The follower of a staple magazine hangs on a slotted aluminium plate: its keel passes through the slot, and a steel flag on the far side keeps it there. This part fills the 1.15 mm between plate and flag, so that the follower sinks by its own weight of 1.4 N over 309 mm, without grease and in wood dust. On the plate's near side, the follower's back stands 0.2 mm off it. Heights are from the follower's foot: the keel is 2.2 mm wide and stands in three lands between 6 and 27 mm, with M2 screws between them at 13.5 and 21.5 mm; the flag is 38 mm high and reaches 6.5 mm to one side of the keel's centre and 19.5 mm to the other. Two hundred are needed a year.

With only 1.4 N to move the follower, steel on aluminium could stick, and grease would collect dust. Acetal slides dry, so I put a flat pad of it behind the flag.

It is 1 mm thick, which leaves 0.15 mm between plate and flag. With the 0.2 mm on the near side, the follower has 0.35 mm of play: enough to run freely, and little enough that it stays upright, since 0.35 mm over 38 mm lets it lean by only 0.5 degrees. The pad covers the flag's full 26 x 38 mm. The long height resists tilting when a hand lifts the follower off centre, and no steel edge can touch the plate.

One slot, 2.4 mm wide and 21.2 mm high, fits over the keel's three lands with 0.1 mm all round. The two M2 screws pass through the same slot, so the pad needs no holes or fastening of its own.

It is laser-cut from sheet, with 2 mm corners that don't catch.

CAD program (CadQuery, mm):

```python
"""Glide pad. Sits over the keel, under the flag, and slides dry on the back plate. It lies flat: y is the height from the follower's foot, and x runs across the plate, with the keel's centre at 192.5"""

import cadquery as cq

PLAY = 0.1  # gap between slot and keel, all round
KEEL_X = 192.5
KEEL_W = 2.2
KEEL_PADS = [(6, 11), (16, 19), (24, 27)]
FLAG_XS = (186, 212)
GLIDE_T = 1
FOLLOWER_H = 38

slot_start = KEEL_PADS[0][0] - PLAY
slot_end = KEEL_PADS[-1][1] + PLAY

pad = (
    cq.Workplane("XY", origin=(FLAG_XS[0], 0, 0))
    .rect(FLAG_XS[1] - FLAG_XS[0], FOLLOWER_H, centered=False)
    .extrude(GLIDE_T)
    .edges("|Z")
    .fillet(2)
)

# the slot's length includes its round ends
slot = (
    cq.Workplane("XY", origin=(KEEL_X, (slot_start + slot_end) / 2, 0))
    .slot2D(slot_end - slot_start, KEEL_W + 2 * PLAY, 90)
    .extrude(GLIDE_T)
)

result = pad.cut(slot)
```
